Two wall panels of 2 mm sheet meet at this upright in the rear wall of a palletizer; it stands on a rail 1,970 mm above the floor, ends under a beam at 2,700 mm, and has the panels' edges welded to it 25 mm to either side of its centre line, in a plane 10 to 12 mm behind that line. At 2,495 mm above the floor the panels fold 22° forward, and their edges leave the upright's front face about 90 mm higher. It also holds the photocell that looks forward, level and square to the wall, at the top of the sack stack 2,030 mm above the floor: a barrel with an M12 x 1 thread 55 mm long, whose lens mustn't be knocked and whose plug and lock nut are reached from behind. Each panel weighs about 10 kg, and 40 uprights are needed a year.

The panels are light, so their edges and the photocell settle the section. A 50 x 50 x 3 mm tube of S235 puts a flat side at each panel edge, 25 mm from the centre line. It is sawn square to 730 mm, the height between rail and beam, and welded at both ends.

The photocell screws straight through the tube, 60 mm above its lower end. The M12 x 1 thread is cut through both walls in one pass on a machine that locks the tap's feed to its spindle, so it runs on from one to the other. It can't be tapped by hand: a common tap has only some 20 mm of thread, leaves the first wall before it reaches the second, and would start there out of step. The rear wall holds three turns and the front wall two, and the walls lie 44 mm apart, which keeps the beam square to the wall without a bracket. With the barrel's face 1 mm inside the front wall, the tube shields the lens, and the lock nut bears on the rear face.

The model, in CadQuery:

```python
"""Mullion. Drawn from the middle of its lower end, which stands 1970 above the floor; Y points to the rear."""

import cadquery as cq

POST = 150
FRAME_H = 2850
SOFFIT = FRAME_H - POST
TUBE_50 = {"w": 50, "h": 50, "wall": 3, "r": 6}
MID_RAIL_Z = 1895
PANEL_Z = MID_RAIL_Z + 75
PHOTOCELL_Z = 2030      # senses the top of the stack


def bar(s, length):
    """A sawn length of a box section along Z."""
    outer = cq.Workplane("XY").rect(s["w"], s["h"]).extrude(length).edges("|Z").fillet(s["r"])
    inner = (
        cq.Workplane("XY")
        .rect(s["w"] - 2 * s["wall"], s["h"] - 2 * s["wall"])
        .extrude(length)
        .edges("|Z")
        .fillet(s["r"] - s["wall"])
    )
    return outer.cut(inner)


hole = cq.Workplane("XZ", origin=(0, -25, PHOTOCELL_Z - PANEL_Z)).circle(12 / 2).extrude(-50)      # M12 x 1

result = bar(TUBE_50, SOFFIT - PANEL_Z).cut(hole)
```
